Five controls along the side of a monitor, for picture size and position, each need a piece that a fingertip can turn from outside; at 150,000 monitors that makes 750,000 a year. Measured from the control's upright shaft, the next shaft is 27 mm away, and the case's outer wall lies between 9.3 and 11.2 mm from the axis, depending on the control. The wall has a slot 5 mm high, centred 1.5 mm above the lower end of the shaft's flat. The shaft is 6 mm across, 4.5 over the flat, and the flat is 6 mm long up to its tip. The case slides off along the row of controls, so nothing may catch in the slot. Turning effort is light.

The neighbours leave little room. A 26 mm wheel clears the next one by 1 mm and still stands 1.8 mm out of the wall at the worst control, 3.7 at the best. It is 3 mm thick, so it runs in the 5 mm slot with 1 mm above and below, and the case can slide past.

Only the rim shows, so the grip is there: 30 small flutes of 0.6 mm radius.

A hub 10 mm across and 6 high uses the shaft's whole flat. Its D-shaped bore is 0.04 mm tighter than the shaft both ways, so the wheel is pushed on and stays without a screw. The flat carries the torque.

At this number it should be one simple ABS moulding. Disc and hub share a flat underside where the mould parts, and a core pin forms the bore, so no slide is needed.

The model, in OpenSCAD:

```openscad
// Thumbwheel.

$fn = 96;

SHAFT_D = 6;
SHAFT_FLAT = 4.5;
FLAT_L = 6;
WHEEL_D = 26;
WHEEL_T = 3;
WHEEL_HUB = 10;
WHEEL_GRIP = 0.04;

eps = 0.01;

module wheel() {
    linear_extrude(WHEEL_T)
        difference() {
            circle(d = WHEEL_D, $fn = 180);
            flutes();
        }
}

module flutes() {
    for (i = [0:29])
        rotate(6 + i * 360 / 30)
            translate([WHEEL_D / 2, 0])
                circle(0.6);
}

module hub() {
    cylinder(r1 = WHEEL_HUB / 2, r2 = WHEEL_HUB / 2 - 0.1, h = FLAT_L);
}

// for a 6 mm D shaft
bore_r = (SHAFT_D - WHEEL_GRIP) / 2;
flat_y = SHAFT_FLAT - (SHAFT_D + WHEEL_GRIP) / 2;

module bore() {
    translate([0, 0, -eps])
        linear_extrude(FLAT_L + 2 * eps)
            difference() {
                circle(bore_r);
                translate([-SHAFT_D / 2, flat_y])
                    square(SHAFT_D);
            }
}

difference() {
    union() {
        wheel();
        hub();
    }
    bore();
}
```
